One of two upright side members of a lifting carriage; it carries the rollers that run in the mast. 120 a year.

- Datum: lower roller's axis; x forward, z up.
- Roller stubs: 25 mm spigots, 12 mm long, at (0, 0) and (0, 370), welded in. Worst load 11.5 kN on each, fore and aft, in opposite directions.
- Heel plate of the forks: rear face at x = 101, z = -38 to 95 where the cheek meets it. Below that it is slotted for the truck's leg, whose top lies at z = -41 when the carriage is down.
- Top bar: rear face at x = 93, z = 280 to 372.
- Chain bar: butts against the inner side, x = -47 to 53, z = 110 to 130; it lifts each cheek with 5.4 kN.
- Sideways there are 21 mm between the mast's flange edges and the chain pulleys, which the cheek passes at full lift. Behind x = -39 the pulleys' hubs stand 6 mm into this gap.
- A beam at the mast head stands behind x = -50.

The main loads lie close to one upright plane, so a flat plate on edge carries them best. It is 15 mm S355, laser-cut, and it leaves 3 mm on each side of the 21 mm gap.

The front edge follows its neighbours: straight against the heel plate for 123 mm of weld, then stepping back 8 mm to the top bar. The roller forces thus reach both cross members directly. The rear edge stands 30 behind the roller axes. That leaves 17.5 mm of steel behind each 25 mm hole, 9 mm to the pulleys' hubs and 20 mm to the beam at the mast head.

Each stub presses on its hole with 11.5 kN over 25 x 12 mm, 38 MPa. Both holes are cut in the same plate, so their spacing of 370 does not depend on how the carriage is welded up. Corners behind are rounded to 15 and the edges brushed before coating.

The part in CadQuery (millimetres):

```python
"""Carriage cheek. The lower roller's axis, the brief's datum, lies at x = 657, z = 120; y = 0 is the middle of the plate."""

import cadquery as cq

EDGE_BREAK = 0.3  # on cut edges that a hand meets; what is too large for the tumbler is brushed
INNER_X = 657
CARRIAGE_ROLLER_Z = (120, 490)
FORK_X = 798
HEEL_T = 40
HEEL_TOP = 215
GUSSET_X = 750
CARRIAGE_TOP = 500
TOP_BAR_H = 100
CHEEK_T = 15


def make_carriage_cheek(edge=EDGE_BREAK):
    back, (low, high) = INNER_X - 30, CARRIAGE_ROLLER_Z
    side_view = cq.Workplane("XZ", origin=(0, CHEEK_T / 2, 0))
    cheek = (
        side_view
        .polyline([
            (back, low - 28),
            (FORK_X - HEEL_T, low - 28),
            (FORK_X - HEEL_T, HEEL_TOP),
            (GUSSET_X, CARRIAGE_TOP - TOP_BAR_H - 20),
            (GUSSET_X, CARRIAGE_TOP - 8),
            (INNER_X + 40, high + 30),
            (back, high + 30),
        ])
        .close()
        .extrude(CHEEK_T)
        .edges("|Y").edges("<X or >Z").fillet(15)
    )
    if edge:
        cheek = cheek.faces("|Y").edges().chamfer(edge)
    bores = (
        side_view
        .pushPoints([(INNER_X, z) for z in CARRIAGE_ROLLER_Z])
        .circle(25 / 2)
        .extrude(CHEEK_T)
    )
    return cheek.cut(bores)


result = make_carriage_cheek()
```
